In a planetary joint drive for a robot leg, three planets roll inside this fixed gear. They have 42 teeth of module 0.5 and 20° pressure angle, shifted by −0.3, are 12 mm wide and run on a circle of 13.5 mm radius. The ratio asks for 96 teeth here. At peak, each planet pushes with 420 N and the gear must pass 30 N m into an aluminium tube of 54 mm bore. It goes in from the rear, past an M55 x 0.75 thread, and a threaded ring then presses it endwise against a thrust ring. Two 4 mm wide keys stand 1.1 mm into the bore, opposite each other. Everything runs in grease. Twelve are needed a year.

A planet inside a ring touches it over a broad patch: at 420 N I estimate some 460 MPa on the flanks. Steel as sold at about 30 HRC bears that, so 42CrMo4 needs no hardening after cutting, and a thin ring does not warp.

It is turned to 53.95 mm, which slips past the thread into the 54 mm bore, and 13 mm wide, so it covers the planets by 1 mm. The teeth are wire-eroded with 0.25 mm wire, which enters the gaps' 0.36 mm wide roots; a broach would not pay for twelve rings a year. Their tips are cut back to a 46.9 mm bore to clear the planets' roots.

Two keyways run the full width, an easy cut to mill. They leave 1.4 mm over the tooth gaps, against 2.5 mm elsewhere. Each key bears on about 6 mm of straight flank, with some 90 MPa at peak. One edge is chamfered 0.6 mm.

CAD program (CadQuery, mm):

```python
"""Ring gear. Slides past the thread into its seat. Two keys take its torque, and the lock ring holds it endwise."""

import math
import cadquery as cq

EDGE = 0.3
PLAY = 0.05
KEY_PLAY = 0.02
MODULE = 0.5
RING_N = 96
BACKLASH = 0.05
SHIFT = 0.3
RING_D = 54
RING_B = 13
RING_TIP = 0.8
RING_KEY = (4, 10, 1.1)
RING_KEYS = 2


def polar(r, angle):
    return r * math.cos(math.radians(angle)), r * math.sin(math.radians(angle))


def tooth_points(teeth, shift, root, tip, thin):
    """One involute tooth of 20 degrees about +x, as (radius, angle): foot, middle and tip of one flank."""
    pitch, pressure = MODULE * teeth / 2, math.radians(20)
    base, thick = pitch * math.cos(pressure), MODULE * (math.pi / 2 + 2 * shift * math.tan(pressure)) - thin
    involute = lambda a: math.tan(a) - a
    half = lambda r: math.degrees(thick / (2 * pitch) + involute(pressure) - involute(math.acos(min(base / r, 1))))
    foot, top = max(pitch + (shift - root) * MODULE + 0.002, base), pitch + (shift + tip) * MODULE
    return [(r, half(r)) for r in (foot, (2 * foot + top) / 3, top)]


def gear_outline(teeth, shift, root=1.25, tip=1.0, thin=BACKLASH):
    (foot, foot_a), (middle, middle_a), (top, top_a) = tooth_points(teeth, shift, root, tip, thin)
    step = 360 / teeth
    outline = cq.Workplane("XY").moveTo(*polar(foot, -foot_a))
    for k in range(teeth):
        a = k * step
        outline = (
            outline.threePointArc(polar(middle, a - middle_a), polar(top, a - top_a))
            .lineTo(*polar(top, a + top_a))
            .threePointArc(polar(middle, a + middle_a), polar(foot, a + foot_a))
            .threePointArc(polar(foot, a + step / 2), polar(foot, a + step - foot_a))
        )
    return outline.close()


RING_GAPS = dict(shift=-SHIFT, root=RING_TIP, tip=1.25, thin=-BACKLASH)  # the gaps of an internal gear have the form of outer teeth

gaps = gear_outline(RING_N, **RING_GAPS).extrude(RING_B)
keys = (
    cq.Workplane("XY")
    .polarArray(RING_D / 2, 0, 360, RING_KEYS)
    .rect(2 * RING_KEY[2], RING_KEY[0] + KEY_PLAY)
    .extrude(RING_B)
)
ring = (
    cq.Workplane("XY")
    .circle((RING_D - PLAY) / 2)
    .extrude(RING_B)
    .edges(">Z")
    .chamfer(2 * EDGE)
    .cut(gaps)
    .cut(keys)
)

result = ring
```
